- Keeps one upright edge of a large 1.5 mm sheet end wall flat, and holds the wall up while its screws are out.
- The wall closes a steel frame that has horizontal struts, 25 mm deep behind the sheet, their edges rounded to 4 mm, with 846 mm clear between one strut and the next.
- Datum: the wall's vertical centreline. The wall's edge is at 540 mm, the frame post starts at 519.5 mm and the wall's screws are at 440 mm.
- Behind the struts lies a duct wall, 26 mm from the sheet, which ends 360 mm from the datum.
- The whole wall weighs about 26 kg and may rest on two of these pieces.
- A person may lean on the edge with 100 N.
- Four to a wall, two walls to a product: 2,400 a year.

Two jobs in one: a stiffener and a foot. Square steel tube, 20 × 20 × 1.5 mm in S235, does both and needs only a saw cut. It stays within the struts' depth of 25 mm, and fits between the wall's screws and the post.

I cut it to 843 mm. The lower end stands on a strut, and 3 mm stays free under the next one, so the wall can go in without jamming.

With its ends taken as supported, a 100 N push at mid-length bends it by 100 × 843³ / (48 × 210,000 × 5,830) = 1.0 mm. The wall's weight is nothing to it: 128 N on one tube is little over 1 MPa.

But the tubes only carry the wall; they don't keep it upright. The sheet's 23.1 kg acts 0.75 mm in front of its back and the four tubes' 2.8 kg acts 10 mm behind it, so the whole acts (2.8 × 10 − 23.1 × 0.75) / 25.9 = 0.4 mm behind it. The strut's flat top starts only 4 mm in, so the wall tips outward once all its screws are out. Take the top screws out last and put them in first, and have someone hold the wall for as long as none is in.

There are no holes. It is welded to the back of the sheet and powder-coated with it.

CAD program (CadQuery, mm):

```python
"""Panel rib. It keeps an edge of the end panel flat. It stands on a strut, and carries the panel while its screws are out.

The origin is the middle of its lower end, and z points up. On the wall, its axis stands 500 from the
vertical centreline and 10 behind the sheet.
"""

import cadquery as cq

SKIN = 1.5
FLOOR_Z = 90
HEAD_Z = 1962
CLEAR_H = HEAD_Z - FLOOR_Z
STRUT_H = 60
STRUT_PITCH = (CLEAR_H - STRUT_H) / 2
RIB = 20
RIB_L = STRUT_PITCH - STRUT_H - 3

tube = (
    cq.Workplane("XY")
    .rect(RIB, RIB)
    .extrude(RIB_L)
    .edges("|Z")
    .fillet(2 * SKIN)
    .faces("<Z or >Z")
    .shell(-SKIN)
)

result = tube
```
